An indoor forklift needs the same hinge pin in four places, 600 a year: at both ends of its tilt cylinder and in its two chain sheaves. Every clevis is nominally 72 mm over its outer faces, but is welded from rolled plate and may come out 3 mm wider; its two bores are reamed to 25 mm in line. The cylinder's eye is 30 mm wide between cheeks 20 mm thick, and loads the pin with up to 31 kN while it swings a few degrees. Each cheek has an M6 thread 19.5 mm from the bore's axis. The pin must neither turn nor wander, and a single lost fastener must not let it out.

The cylinder's eye sets the strength. Half of 31 kN acts 18.5 mm from the effective middle of the eye's half, which bends a 25 mm pin with 15,700 x 18.5 / 1,530 = 190 MPa. In 42CrMo4 that leaves a wide margin, and the steel resists wear better than mild steel. The pin is turned from bar to 24.96 mm, an easy sliding fit in the reamed bores.

A flat head, 52 mm across and 5 thick, lies against the clevis. An M6 screw through its 6.6 mm hole locates the pin lengthwise and keeps it from turning.

The second hold is a circlip at the other end. Its groove starts 76 mm from the head, 4 beyond the nominal clevis, so the clip still goes on when the clevis is 3 mm too wide. The gap does no harm, because the screw does the locating. The end is chamfered to find the second bore.

The part in OpenSCAD (millimetres):

```openscad
// Pivot pin.

$fn = 96;

CLEAR_6 = 6.6;
PIN_D = 25;
PIN_GRIP = 72;
PIN_HEAD = 52;
PIN_SCREW = 19.5;
PIN_CLIP = PIN_GRIP + 4;  // a welded clevis of rolled plates (EN 10029 class A) comes out up to 3 too wide
CLIP_25 = [23.9, 1.3];    // groove diameter, width

head_t = 5;
chamfer = 1;
eps = 0.01;

// The four corners of a groove, going up.
function groove(outside, d, z, width) = [
    [outside / 2, z],
    [d / 2, z],
    [d / 2, z + width],
    [outside / 2, z + width]
];

module pivot_pin() {
    d = PIN_D - 0.04;
    top = PIN_CLIP + 5;

    difference() {
        rotate_extrude()
            polygon(concat(
                [
                    [0, -head_t],
                    [PIN_HEAD / 2 - chamfer, -head_t],
                    [PIN_HEAD / 2, -head_t + chamfer],
                    [PIN_HEAD / 2, 0],
                    [d / 2, 0]
                ],
                groove(d, CLIP_25[0], PIN_CLIP, CLIP_25[1]),
                [
                    [d / 2, top - chamfer],
                    [d / 2 - chamfer, top],
                    [0, top]
                ]
            ));

        // a screw locates it and keeps it from turning; the circlip is its second hold
        translate([0, PIN_SCREW, -head_t - eps])
            cylinder(d = CLEAR_6, h = head_t + 2 * eps);
    }
}

pivot_pin();
```
